At the front and rear of a delivery robot, an upright carrier holds the sensors and contacts that look out through the skirt. Measured from the centreline and the floor, it is held by four M4 screws at x ±35, heights 54 and 70, and both ends carry a sonar (M3 at ±31, height 209, plug at 196); the front adds a depth camera (M3 at ±31, height 165, plug in its middle), two bumper switches (M3 at ±12 and ±36, height 90) and two rubber buffers with M6 studs at ±37, height 110, while the rear adds a charging block 56 × 46 mm at height 126 (M3 at ±36), wired from behind. The buffers take 130 N each when the robot pushes against a wall; the carrier passes a gap 104 mm wide in the deck and ends below a cover at 223 mm, and 4,000 a year are needed indoors.

Front and rear carry different units, but their holes don't clash, so one flat plate serves both ends. The unused holes cost seconds of laser time and some tapping: two threads stay empty at the front and eight at the rear.

It is 3 mm mild steel, 96 × 176 mm, tumbled and zinc-plated. M3 and M6 threads are tapped straight into the sheet. Three turns of M6 are enough, because the buffers push on the plate and don't pull on their studs.

The buffers set the strength. They sit 40 mm above the upper screws, so 2 × 130 N × 40 mm = 10.4 N m. At that screw line 87 mm of width is left, or 130 mm³, which gives 80 MPa against a yield of 235.

Two windows of 24 × 14 mm let the sonar's and camera's plugs through. A third, 54 × 44 mm, gives the charging leads their way and still leaves metal for the block's screws and the buffers beside it.

CAD program (CadQuery, mm):

```python
"""End plate. Carries sonar, camera and the bumper's switches and buffers at the front, sonar and contacts at the rear; its y is the height above the floor."""

import cadquery as cq

PLATE = 3
CLEAR = {3: 3.4, 4: 4.5, 5: 5.5, 6: 6.6}  # ISO 273 medium clearance holes
SONAR_Z = 209
WINDOW_Z = 165
CONTACT_Z = 126
BLOCK_W = 56
BLOCK_H = 46
PLUNGER_X = 24
PLUNGER_Z = 90
CUSHION_X = 37
CUSHION_Z = 110
EAR_X = 31
BLOCK_EAR_X = 36
SONAR_SOCKET_Z = 196
SWITCH_SCREW = 12


def pair(x, y):
    return [(x, y), (-x, y)]


def windows(width, length, radius, at):
    return cq.Workplane("XY").pushPoints(at).rect(width, length).extrude(PLATE).edges("|Z").fillet(radius)


END_PLATE_SCREWS = pair(35, 54) + pair(35, 70)
CUSHIONS = pair(CUSHION_X, CUSHION_Z)
PLUNGER_SCREWS = pair(PLUNGER_X - SWITCH_SCREW, PLUNGER_Z) + pair(PLUNGER_X + SWITCH_SCREW, PLUNGER_Z)

plate = (
    cq.Workplane("XY")
    .center(0, 134)
    .rect(96, 176)
    .extrude(PLATE)
    .edges("|Z")
    .fillet(6)
    .faces(">Z")
    .workplane(origin=(0, 0, 0))
    .pushPoints(END_PLATE_SCREWS)
    .hole(CLEAR[4])
    .pushPoints(pair(EAR_X, SONAR_Z) + pair(EAR_X, WINDOW_Z) + pair(BLOCK_EAR_X, CONTACT_Z) + PLUNGER_SCREWS)
    .hole(3)
    .pushPoints(CUSHIONS)
    .hole(6)
    .cut(windows(24, 14, 4, [(0, SONAR_SOCKET_Z), (0, WINDOW_Z)]))
    .cut(windows(BLOCK_W - 2, BLOCK_H - 2, 4, [(0, CONTACT_Z)]))
)

result = plate
```
